- Closes the gap left under a drone's arm hinge, where the canopy is notched so that it can lift off over the arm. It stays on the aircraft when the canopy comes off.
- Datum: canopy's outer face at its lower edge, middle of the notch; x outward, z up.
- Canopy: wall 1.2 mm, notch 37.4 mm wide, open at the bottom.
- Fixed hinge block above: flat underside at z 6, 18 mm wide, from x -8 to 6.
- Moving hinge lugs beside that block, out to 18 mm each side of the middle, turn about an axis at x 1, z 11 with a radius of 5 mm. They must never touch this part.
- Should look like part of the canopy, which is yellow.
- No load but wind and handling; rain and sun, -20 to 40 °C.
- 480 a year.

The gap needs a thin strip, and the only fixed thing to hold it is the hinge block's underside. So the part is a strip with a foot.

The strip is 36.6 mm wide, which leaves 0.4 mm to the canopy at each side. It is 1.7 mm thick, with its face flush with the canopy's. Its top stops at z 5.3, 0.7 mm under the lowest point of the turning lugs.

The foot is 8 x 18 x 3 mm and covers the flat of the block from x -8 to 0. That gives 144 mm² of glue face, ample for a part that carries only wind, and no screw shows.

PA12 printed from powder makes strip and foot in one piece without a mould, and takes yellow paint to match the canopy.

CAD program (build123d, mm):

```python
"""Sill. It closes the canopy's notch under a hinge; its foot is bonded to the hinge block's underside. The brief's datum lies at x -1, z -37.5 here."""

from build123d import *

SKIRT_Z = 328
ARM_Z = 365.5
FOLD_DROP = 26.5
KNUCKLE_R = 5
HINGE_W = 36
KNUCKLE_W = 18
KNUCKLE_BACK = -9
HINGE_LOW = -FOLD_DROP - KNUCKLE_R
SHELL_PLAY = 0.4
WINDOW_PLAY = 0.7
SILL_X, SILL_T, SILL_FOOT = -1, 1.7, 3  # the canopy lifts off over the arms, so the strip under each hinge stays on the hinge block


def block(x0, x1, y0, y1, z0, z1, mode=Mode.ADD):
    with Locations(((x0 + x1) / 2, (y0 + y1) / 2, (z0 + z1) / 2)):
        Box(abs(x1 - x0), abs(y1 - y0), abs(z1 - z0), mode=mode)


ARM_NOTCH = HINGE_W / 2 + WINDOW_PLAY

half = ARM_NOTCH - SHELL_PLAY
with BuildPart() as part:
    block(SILL_X - SILL_T, SILL_X, -half, half, SKIRT_Z - ARM_Z, HINGE_LOW - WINDOW_PLAY)
    block(KNUCKLE_BACK, SILL_X, -KNUCKLE_W / 2, KNUCKLE_W / 2, HINGE_LOW - SILL_FOOT, HINGE_LOW)

result = part.part
```
